When a cable is earthed inside gas-insulated switchgear, a fault current must leave the sealed steel tank. This conductor leads it through the wall. Positions run inward from the wall's outer face.

- Fault current 20 kA for 4 s, starting cold. No current otherwise.
- Outside, an earth bar 8 mm thick lies against its end at -8 mm. Inside, a bar of the same thickness lies against the other end at 301 mm. Both have holes of 13 mm for an M12 bolt that reaches 19 mm into the conductor.
- The wall is 3 mm stainless with a hole of 30.2 mm. A stainless collar, with a spigot Ø30 and a flange Ø36 that is 6 mm thick outside the wall, is bored to suit the conductor. It must be joined to it gas-tight for 30 years.
- SF6 inside, indoor air outside.
- 300 a year.

The current has to cross a stainless wall, and stainless steel conducts badly, so copper goes right through. The rod is turned from ETP copper, Ø25 and 309 mm long, from one bar's face to the other.

The weakest section is beside the M12 threads: 491 - 113 = 378 mm². There 20 kA gives 53 A/mm². With the resistivity that copper has halfway through the rise, this heats it by about 0.0197 × 53² × 4 / 3.45 = 64 K in 4 s. That harms neither the brazing nor the bolted joints.

A thicker rod would eat into the collar. At Ø25 its spigot still has a wall of about 2.5 mm to braze and weld.

Both ends are tapped 26 mm deep, more than the 19 mm that the bolts reach, so these clamp the bars before they touch bottom. The bars lie flat on the end faces, which carry the current. The rod is brazed into its collar and silver plated.

The part in build123d (millimetres):

```python
"""Earth rod. Leads the earthing switches' current through the wall in copper.
z = 0 on its inner end, 301 inside the wall's outer face, and z runs outward."""

import math
from build123d import *

EARTH_T = 8
STEP_Y = 380
CONE_DEEP = 29
ROD_D = 25
ROD_THREADS = (26, CONE_DEEP + 5)
BEARER_Y = 689
PITCH = {3: 0.5, 4: 0.7, 5: 0.8, 6: 1, 8: 1.25, 10: 1.5, 12: 1.75, 13.16: 1.337, 14: 1.5, 16: 2, 22: 1.5}  # of the threads; 13.16 is G1/4
COMB_Y = BEARER_Y - EARTH_T
EARTH_ROD_L = COMB_Y - STEP_Y + EARTH_T
ON = (Align.CENTER, Align.CENTER, Align.MIN)
CUT = Mode.SUBTRACT


def outline(*points, mode=Mode.ADD):
    area = sum(a[0] * b[1] - b[0] * a[1] for a, b in zip(points, points[1:] + points[:1]))
    Polygon(*(points if area > 0 else points[::-1]), align=None, mode=mode)


def rod(d, z0, z1, at=((0, 0),), mode=Mode.ADD):
    with Locations(*[(x, y, z0) for x, y in at]):
        Cylinder(d / 2, z1 - z0, align=ON, mode=mode)


def turn(*profile, mode=Mode.ADD):
    """A profile of (radius, z) revolved about z."""
    with BuildSketch(Plane.XZ) as section:
        outline(*profile)
    revolve(section.sketch.faces(), Axis.Z, mode=mode)


def tapped(d, mouth, end):
    """A blind tapped hole on the z axis; the core hole runs on for the tap."""
    way, core = math.copysign(1, end - mouth), round(d - PITCH[d] + 0.01, 1) / 2
    floor = end + 2 * way * PITCH[d]
    turn((0, mouth), (d / 2, mouth), (d / 2, end), (core, end), (core, floor), (0, floor + way * core * math.tan(math.radians(20))), mode=CUT)


def rims(builder, *heights):
    """The largest round edge at each height on the z axis."""
    rounds = builder.edges().filter_by(GeomType.CIRCLE)
    return [max((edge for edge in rounds if math.dist(tuple(edge.arc_center), (0, 0, z)) < 1e-3), key=lambda edge: edge.radius) for z in heights]


with BuildPart() as conductor:
    rod(ROD_D, 0, EARTH_ROD_L)
    chamfer(rims(conductor, 0, EARTH_ROD_L), 0.5)
    tapped(12, 0, ROD_THREADS[0])
    tapped(12, EARTH_ROD_L, EARTH_ROD_L - ROD_THREADS[0])

result = conductor.part
```
